The sloping underside of a cargo drone's front needs a removable closing panel that also carries a sensor housing of about 0.4 kg. Measure u up the slope from its foot and y from the centreline. Four printed posts with M4 inserts hold the panel at u = 45 and 165, y = ±106 mm; expect some scatter in their positions.

The housing hangs outside on M4 screws at u = 24 and 82, y = ±34, and on M3 screws at u = 98, y = ±52. Its cables come through at u = 53, y = 0 in a grommet for an 18 mm hole. There is room from u = -8 to the next plate at 207. The body sides stand 172 mm from the centreline at u = -6, 160 at u = 100 and 145 at u = 206. Rain, salt and rotor vibration; five a year.

Everything here lies in one plane, so a flat sheet does it: 1.21 mm of 5052-H32, a grade that stands salt well, cut by laser with no tooling and powder-coated.

The plate runs from u = -6 to 206, which leaves 1 mm to the next plate. Its side edges are arcs that follow the body sides with a 1.5 mm gap, so it comes off without scraping them. That makes it 341 mm wide at the foot and 286 mm at the top.

Four screws hold it, for quick access. Their holes are 5 mm for M4, since the printed posts won't land exactly. The housing's holes are ordinary clearance, 4.5 and 3.4 mm. Its six screws surround the 18 mm cable hole and spread the housing's weight over the thin sheet. The cut edges are broken by 0.3 mm on the mill, so the coating covers them and hands are safe.

The model, in build123d:

```python
"""Front belly. The 0.3 mm break on its cut edges is milled, and left out of this solid."""

from math import cos, radians, sqrt
from build123d import *

TRUSS_Y = 106  # from the centreline to the posts' screws
SLOPE = 43.5
SLOPE_X = 290
CLEAR = {3: 3.4, 4: 4.5, 5: 5.5, 6: 6.6, 8: 9}  # clearance holes, ISO 273 medium
SHEET = 1.21
GROMMET_D = 18
PANEL_T = 1.9
PANEL_CROWN = 194
PANEL_R = 2060
BELLY_U = (-6, 206)
BELLY_GAP = 1.5
SADDLE_U = (45, 165, 228, 322)
BELLY_HOLE = 5
SENSOR_SCREW_U, SENSOR_SCREW_Y = (24, 82), 34
BRIM_SCREW_U = 98
BRIM_SCREW_Y = 52
COS = cos(radians(SLOPE))
PANEL_AXIS_Y = PANEL_CROWN - PANEL_R
BOTH = (1, -1)
UP = (0, 0, 1)
ON_BASE = (Align.CENTER, Align.CENTER, Align.MIN)
CUT = Mode.SUBTRACT


def at(point, way=UP):
    """A place whose z axis points along way."""
    return Plane(point, z_dir=way).location


def rod(point, way, d, length, mode=Mode.ADD):
    """A round boss from point along way."""
    with Locations(at(point, way)):
        Cylinder(d / 2, length, align=ON_BASE, mode=mode)


def hole(point, way, d, depth):
    rod(point, way, d, depth, CUT)


BELLY_SCREWS = [(u, s * TRUSS_Y) for s in BOTH for u in SADDLE_U]
SENSOR_HOLES = [(u, s * SENSOR_SCREW_Y) for u in SENSOR_SCREW_U for s in BOTH]
BRIM_HOLES = [(BRIM_SCREW_U, s * BRIM_SCREW_Y) for s in BOTH]
SENSOR_WAY = (sum(SENSOR_SCREW_U) / 2, 0, GROMMET_D)
span = BELLY_U
holes = [(*p, CLEAR[4]) for p in SENSOR_HOLES] + [(*p, CLEAR[3]) for p in BRIM_HOLES] + [SENSOR_WAY]

edge = [(u, PANEL_AXIS_Y + sqrt((PANEL_R - PANEL_T) ** 2 - (SLOPE_X + u * COS) ** 2) - BELLY_GAP) for u in (span[0], sum(span) / 2, span[1])]
with BuildPart() as belly:
    with BuildSketch():
        with BuildLine():
            ThreePointArc(*edge)
            ThreePointArc(*[(u, -y) for u, y in edge])
            for u, y in edge[::2]:
                Line((u, y), (u, -y))
        make_face()
    extrude(amount=SHEET, dir=UP)
    for u, y, d in holes + [(u, y, BELLY_HOLE) for u, y in BELLY_SCREWS if span[0] < u < span[1]]:
        hole((u, y, 0), UP, d, SHEET)

result = belly.part
```
